The dirt basket of a pool cleaner is carried by its cover, which must also flip open with one thumb. Drained and full it weighs 15 N.

Coordinates lie in the basket's rim: origin at the middle of its front edge, x forward, z square to the rim. In use the rim falls rearward at 22°.
- Rim: 121 mm from front to rear, about 250 wide.
- Hinge: 3 mm steel pins at x 4, z -4, free from y 60 inward to 51 on both sides.
- Catch: a fixed beak on the basket's rear, 4 wide, tip at x -130.6, z -18.4, with its underside level in use.
- Above: the machine's shut lid passes about 32 mm over the middle, and should keep the basket from rising.

Water leaves through the cover too, so filter mesh is glued underneath. Four fingers must fit the grip. 60,000 a year.

A flat plate of 121 x 249 x 2.6 mm covers the rim, with eight windows for the water. ABS suits the glued mesh and a springy catch.

The grip is a bridge across the middle, 107 mm long inside at its top and 26 high, so four fingers pass. Its top reaches just under the lid, which then holds the basket down. The strap is 9 x 2.6 mm; 15 N spread over it gives about 20 MPa, half of what ABS bears, so the basket should drain before a hard pull. The plate is open beneath, which lets the core form the bridge without a slide.

Two ribs, 6 mm high, lead the load to the knuckles, which have 3.25 mm holes.

The catch is a plumb strip, 22 wide and 2 thick, whose window hooks under the beak by 1 mm. About 7 N at its foot frees it.

The model, in CadQuery:

```python
"""Basket cover."""

from math import radians, tan
import cadquery as cq

SIDES = (-1, 1)  # right, left
DRAFT = 0.7
WALL = 2.6
LATCH_PIN_SIZE = (3, 16)
BASKET_Z = 21
BASKET_HALF = 123
BASKET_FRONT = -38.5
BASKET_RIM = 166
BASKET_SLOPE = 22
BAR = 9
BASKET_TOP_L = 121
COVER_RIB = 6
GRIP = (115, 12, 29)
FLIP_AT = (4, -4)
FLIP_Y = 67
FLIP_W = 7
CATCH_X = -149.2
CATCH_Z = 100
CATCH_FOOT = 89
CATCH_W = 22
CATCH_T = 2
BEAK_W = 4


def slope(angle):
    return tan(radians(angle))


def pad(at, w, l, h, draft=DRAFT):
    """A rib, block or pocket that narrows along its way, up or down; w lies along x."""
    return cq.Workplane("XY", origin=at).rect(w, l).extrude(h, taper=draft)


def across(corners, y0, y1):
    """A side outline (x, z) drawn out from y0 to y1."""
    return cq.Workplane("XZ", origin=(0, y1, 0)).polyline(corners).close().extrude(y1 - y0)


BASKET_TOP = cq.Plane(
    origin=(BASKET_FRONT + (BASKET_RIM - BASKET_Z) * slope(1), 0, BASKET_RIM),
    xDir=(1, 0, slope(BASKET_SLOPE)),
    normal=(-slope(BASKET_SLOPE), 0, 1),
)
CATCH_ROOT = BASKET_RIM + (CATCH_X - BASKET_TOP.origin.x) * slope(BASKET_SLOPE)
CATCH_WINDOW = [
    (CATCH_X - CATCH_T, CATCH_Z + 11),
    (CATCH_X - CATCH_T, CATCH_Z - 0.2),
    (CATCH_X, CATCH_Z - 0.2),
    (CATCH_X, CATCH_Z + 9.5),
]  # for the basket's beak


def thumb_catch():
    """A strip that hangs plumb from the cover's rear edge, returned in the cover's coordinates.
    CATCH_X, CATCH_Z and CATCH_FOOT are places in the machine: x level and forward, z up from the floor."""
    strip = (
        cq.Workplane("XY", origin=(CATCH_X - CATCH_T, 0, CATCH_FOOT))
        .box(CATCH_T, CATCH_W, CATCH_ROOT + 2 - CATCH_FOOT, centered=(False, True, False))
        .cut(across(CATCH_WINDOW, -BEAK_W, BEAK_W))
    )
    return cq.Workplane(obj=strip.val().moved(cq.Location(BASKET_TOP).inverse))


def cover_knuckle(y):
    """A knuckle of the basket's cover."""
    (x, z), r = FLIP_AT, 3.5
    corners = [(-2, 0), (x - r, 0), (x - r + 0.1, z - r), (x + r - 0.1, z - r), (x + r, z + 2.5), (2, WALL), (-2, WALL)]
    return (
        across(corners, y - FLIP_W, y + FLIP_W)
        .edges("|Y").edges("<Z").fillet(2)
        .intersect(pad((0, y, WALL), 40, FLIP_W, -12))
    )


length, width, high = GRIP
mid, half, knuckle_y = -BASKET_TOP_L / 2, BASKET_HALF + 1.5, FLIP_Y - 1.5 * FLIP_W - 0.3
rib = [
    (BAR - BASKET_TOP_L - 2, 1),
    (-1, 1),
    (-1, WALL),
    (mid / 2, WALL + COVER_RIB),
    (BAR - BASKET_TOP_L - 1, WALL + COVER_RIB),
]
root = BASKET_TOP.toLocalCoords(cq.Vector(CATCH_X, 0, CATCH_ROOT)).x

# plate with two rows of four windows
step = (2 * (BASKET_HALF - BAR - 2) + BAR - 3) / 4
pane = -BAR - 2 - (mid + 11)
part = (
    cq.Workplane("XY", origin=(mid, 0, 0))
    .box(BASKET_TOP_L, 2 * half, WALL, centered=(True, True, False))
    .edges("|Z").fillet(5)
    .cut(
        cq.Workplane("XY", origin=(mid, 0, -1))
        .rarray(pane + 22, step, 2, 4)
        .rect(pane, step - BAR + 3)
        .extrude(6)
    )
)

# ribs take the load from the grip to hinge and catch
for s in SIDES:
    part = part.union(
        across(rib, s * knuckle_y - 2, s * knuckle_y + 2)
        .intersect(pad((mid, s * knuckle_y, 0), 2 * BASKET_TOP_L, 2, 10))
    )
part = part.union(pad((BAR - BASKET_TOP_L, 0, WALL - 0.5), 2, 2 * knuckle_y, COVER_RIB + 0.5))

# grip: a bridge over a window
part = part.union(pad((mid, 0, WALL - 0.5), width, length, high, 3))
part = part.cut(pad((mid, 0, -1), width + 4, length - 2 * WALL, high + 0.5, 3))

# hinge
for s in SIDES:
    part = part.union(cover_knuckle(s * knuckle_y))
part = part.cut(
    cq.Workplane("XZ", origin=(FLIP_AT[0], 0, FLIP_AT[1]))
    .circle((LATCH_PIN_SIZE[0] + 0.25) / 2)
    .extrude(FLIP_Y, both=True)
)

# catch
part = part.union(thumb_catch()).union(
    cq.Workplane("XY", origin=(root - 0.5, 0, 0))
    .box(1 - BASKET_TOP_L - (root - 0.5), CATCH_W, WALL, centered=(False, True, False))
)

result = part
```
